- One of four legs that join a drone's skids to its body and carry its tank. It leans inward by 18°.
- Datum: the leg's lower end; distances run along its axis.
- Skid joint: 20.3 mm socket that seats the lower end, M3 cross bolt at 22 mm.
- Cross-rail joint: clamps a 20 mm diameter, M3 cross bolt at 63.9 mm.
- Body socket: 20.3 mm, ends at 526 mm, M3 cross bolt at 505.2 mm. All three bolts run fore and aft.
- On the inboard side, a brace and a tank bracket are each located by a 3.2 mm rivet, at 204 and 376 mm.
- Hard landing, 5 g: 307 N up at the foot; the tank bracket pulls down with 184 N, 71 mm inboard of the leg's axis.
- Wet, chemicals; 1,600 a year.

Every joint fits round a 20 mm diameter, so a plain tube does the job and nothing needs welding. It is sawn to 526 mm, between the seats of the two end sockets, and drilled in a jig.

The tank bracket sets the wall. Its pull is off the leg's axis and bends it with 184 N × 71 mm = 13 N m. With a 0.8 mm wall the tube's section modulus is 223 mm³, so even if one side of the leg took all of that, it would see under 60 MPa. At the bracket's rivet hole it is about 70. The load along the leg adds only 307 / 48 = 6 MPa. As the leg leans, the same load also pushes its foot outward. The cross rail ties it to the leg opposite, so this bending is greatest at the rail, 18.2 mm inboard of the foot: 307 N × 18.2 mm = 5.6 N m, or 25 MPa. 6061-T6 yields at 275, so this light wall has enough in hand for uneven landings.

The three bolt holes are 3.4 mm and go right through. The two rivet holes are 3.3 mm and pierce only the inboard wall; they fix height and direction of brace and bracket. Anodising keeps the spray off the metal.

CAD program (build123d, mm):

```python
"""Leg."""

from math import cos, radians
from build123d import *

ARM_Z = 560
BODY_GAP = 50
BOTTOM_T = 1.5
FLOOR_Z = ARM_Z - BODY_GAP / 2
BELLY_Z = FLOOR_Z - BOTTOM_T
M3_FREE = 3.4
FRAME_RIVET = 3.2
FOAM_D = 28
SKID_Z = FOAM_D / 2
LEG_D = 20
LEG_LEAN = 18
GEAR_WALL = 0.8
LEG_START, LEG_END = 11, 537
TEE_BOLT = 33
RAIL_Z = 70
RAIL_TEE_BOLT = 16
SOCKET_BOLT = 30
BRACE_AT = 215
HANGER_AT = 396
LEAN_COS = cos(radians(LEG_LEAN))
RAIL_AT, SOCKET_AT = (RAIL_Z - SKID_Z) / LEAN_COS, (BELLY_Z - SKID_Z) / LEAN_COS
HANGER_RIVET = 9
X, Y, Z = Vector(1, 0, 0), Vector(0, 1, 0), Vector(0, 0, 1)
CUT = Mode.SUBTRACT


def boss(d, start, way, length, taper=0, mode=Mode.ADD):
    """A round boss from a point along a direction."""
    with BuildSketch(Plane(start, z_dir=way)) as sketch:
        Circle(d / 2)
    extrude(sketch.sketch, amount=length, taper=taper, mode=mode)


def bore(d, start, way, depth, taper=0):
    boss(d, start, way, depth, taper, CUT)


def cross_hole(d, centre, way, reach=40):
    bore(d, Vector(centre) - way * reach, way, 2 * reach)


def tube(d, wall, length, way=Z):
    boss(d, (0, 0, 0), way, length)
    bore(d - 2 * wall, (0, 0, 0), way, length)


RIVET_PLAY = 0.1
LEG_BOLTS = (TEE_BOLT, RAIL_AT + RAIL_TEE_BOLT, SOCKET_AT - SOCKET_BOLT)
LEG_RIVETS = (BRACE_AT, HANGER_AT - HANGER_RIVET)  # they place and clock the brace and the tank bracket, which are then clamped round the leg

with BuildPart() as leg:
    tube(LEG_D, GEAR_WALL, LEG_END - LEG_START)
    for at in LEG_BOLTS:
        cross_hole(M3_FREE, (0, 0, at - LEG_START), Y)
    for at in LEG_RIVETS:
        bore(FRAME_RIVET + RIVET_PLAY, (0, 0, at - LEG_START), -X, LEG_D)

result = leg.part
```
